Air at 0.5 to 2 L/min has to reach the culture of a 2 L glass fermenter under its lower turbine, through a pipe that is steamed at 121 °C and made 200 times a year. The pipe is pushed up from below through a 6.2 mm hole in the lid, on radius 39 mm from the stirrer's axis, and through an O-ring whose bore is 5.2 mm when seated; above the lid an air connection slides over it, with its stop 37 mm above the lid's top face. Measured down from that face, the 45 mm turbine and its shaft end at 253 mm and the glass floor lies at 320 mm, and a small welded plug closes the pipe's far end.

Bubbles should rise into the turbine, so the pipe ends in a ring centred under it. The ring's centre line has a 16 mm radius and its outside 19 mm, within the turbine's 22.5 mm. It lies 267 mm below the lid's face, which leaves 11 mm to the turbine.

I bend it in one piece from 6 × 1 mm tube of 316L, since it stands in the culture. The elbow has a 12 mm radius, twice the diameter. The ring covers 280° and stops 10 mm short of the incoming pipe, which leaves room to weld the plug.

Eight 1 mm holes give 6.3 mm², so 2 L/min leaves at 33,300 / 6.3 = 5.3 m/s. They point down, so that the ring drains.

The top end tapers over 1.6 mm to 5 mm across. That is 0.2 mm less than the seated O-ring's bore, so the tip enters the ring without shaving it. The pipe ends 35 mm above the lid's face, 2 mm short of the air connection's stop.

The model, in CadQuery:

```python
"""Sparger, drawn upside down: z = 0 is its top end, 35 mm above the lid's top face, and z runs down into the vessel."""

from math import sqrt
import cadquery as cq

PORT_R = 39
TUBE_D = 6
TUBE_WALL = 1
TUBE_BEND = 12
LEAD_IN, LEAD_IN_L = 0.5, 1.6  # 17 degrees (ISO 3601-2): a tube's tip starts inside its O-ring, which it squeezes by 0.4
SPARGER_Z, SPARGER_TOP, SPARGER_R, SPARGER_ARC, SPARGER_HOLES, SPARGER_HOLE = 72, 374, 16, 280, 8, 1


def taper_end(d):
    """The lead-in at z = 0 of a tube that is pushed through an O-ring; its edges are polished round."""
    return (
        cq.Workplane("XZ")
        .polyline([(d / 2 - LEAD_IN, 0), (d / 2 + LEAD_IN, 0), (d / 2 + LEAD_IN, 2 * LEAD_IN_L)])
        .close()
        .revolve(360, (0, 0, 0), (0, 1, 0))
    )


def tube_profile(plane, origin):
    return cq.Workplane(plane, origin=origin).circle(TUBE_D / 2).circle(TUBE_D / 2 - TUBE_WALL)


SPARGER_REACH = sqrt(PORT_R**2 - SPARGER_R**2)  # from the down pipe to where the ring begins
SPARGER_H = SPARGER_TOP - SPARGER_Z

down_pipe = tube_profile("XY", (0, 0, 0)).extrude(SPARGER_H - TUBE_BEND)
elbow = tube_profile("XY", (0, 0, SPARGER_H - TUBE_BEND)).revolve(90, (TUBE_BEND, 0, 0), (TUBE_BEND, 1, 0))
arm = tube_profile("YZ", (TUBE_BEND, 0, SPARGER_H)).extrude(SPARGER_REACH - TUBE_BEND)
ring = tube_profile("YZ", (SPARGER_REACH, 0, SPARGER_H)).revolve(SPARGER_ARC, (SPARGER_R, 0, 0), (SPARGER_R, 1, 0))

# they point down, so that the ring drains
jets = (
    cq.Workplane("XY", origin=(SPARGER_REACH, SPARGER_R, SPARGER_H))
    .polarArray(SPARGER_R, SPARGER_ARC * 0.5 / SPARGER_HOLES - 90, SPARGER_ARC / SPARGER_HOLES, SPARGER_HOLES, fill=False)
    .circle(SPARGER_HOLE / 2)
    .extrude(TUBE_D)
)

sparger = down_pipe.union(elbow).union(arm).union(ring).cut(taper_end(TUBE_D)).cut(jets)

result = sparger
```
